Eight of these push the disposable tips off a multichannel pipette, whatever the spacing; that makes 32,000 a year.

A moving plate 2 mm thick carries them in a slot 6.5 mm wide, with one round entry of 7.7 mm at its middle. Call the plate's underside z = 0. Each sleeve slides along the slot with its channel, down to 9 mm between centres. The channel's shank, 4.6 mm across, passes through it. For cleaning, the shank is drawn out downward with a rubber ring of 5.0 mm on it, while the sleeve stays.

The tip's top lies at z = -6.7: three sprung clips between diameters of 4.4 and 7.2 mm. The sleeve should start just above them and follow the plate down 7.3 mm, pushing with 5 N. Above the plate there are 4 mm free. Sample spray and ethanol reach it.

This is a light, low-load piece exposed to spray and ethanol, so I choose medical polypropylene, moulded round a core pin.

The bore is 5.0 mm at the mouth and widens to 5.17 mm at the top. That passes the rubber ring and gives the pin its draft. The mouth is 6.0 mm outside and ends at z = -6.2, 0.5 mm above the clips. Its 0.5 mm wall carries 5 N at about 0.6 MPa.

A 6.3 mm neck runs in the slot with 0.2 mm of play. Below it the body swells to 7.5 mm, which passes the round entry but not the slot, so the plate can press it down. Above, an 8.2 mm flange, 1 mm thick, keeps it from falling through and still leaves 0.8 mm between neighbours at 9 mm. The neck is 0.1 mm longer than the plate is thick, so the sleeve slides freely.

The model, in build123d:

```python
"""Ejector sleeve. Z points up; the plate's underside lies at z = 14 here."""

from build123d import *

SOLE = 16
SLEEVE_Z, SLEEVE_BORE, SLEEVE_NECK, SLEEVE_CONE, SLEEVE_FLANGE = 7.8, 5, 6.3, 7.5, 8.2
SLEEVE_MOUTH = 6
PLATE_T = 2


def turned(*profile):
    """A round solid about Z from corners (diameter, z)."""
    return Solid.revolve(Face(Wire.make_polygon([(d / 2, 0, z) for d, z in profile])), 360, Axis.Z)


low, high = SOLE - PLATE_T - 0.05, SOLE + 0.05
with BuildPart() as sleeve:
    add(turned((SLEEVE_BORE, SLEEVE_Z), (SLEEVE_MOUTH, SLEEVE_Z), (SLEEVE_NECK + 0.2, 11), (SLEEVE_CONE, low - 0.6), (SLEEVE_CONE, low), (SLEEVE_NECK, low),
               (SLEEVE_NECK, high), (SLEEVE_FLANGE, high), (SLEEVE_FLANGE, high + 1), (SLEEVE_BORE + 0.17, high + 1)))

result = sleeve.part
```
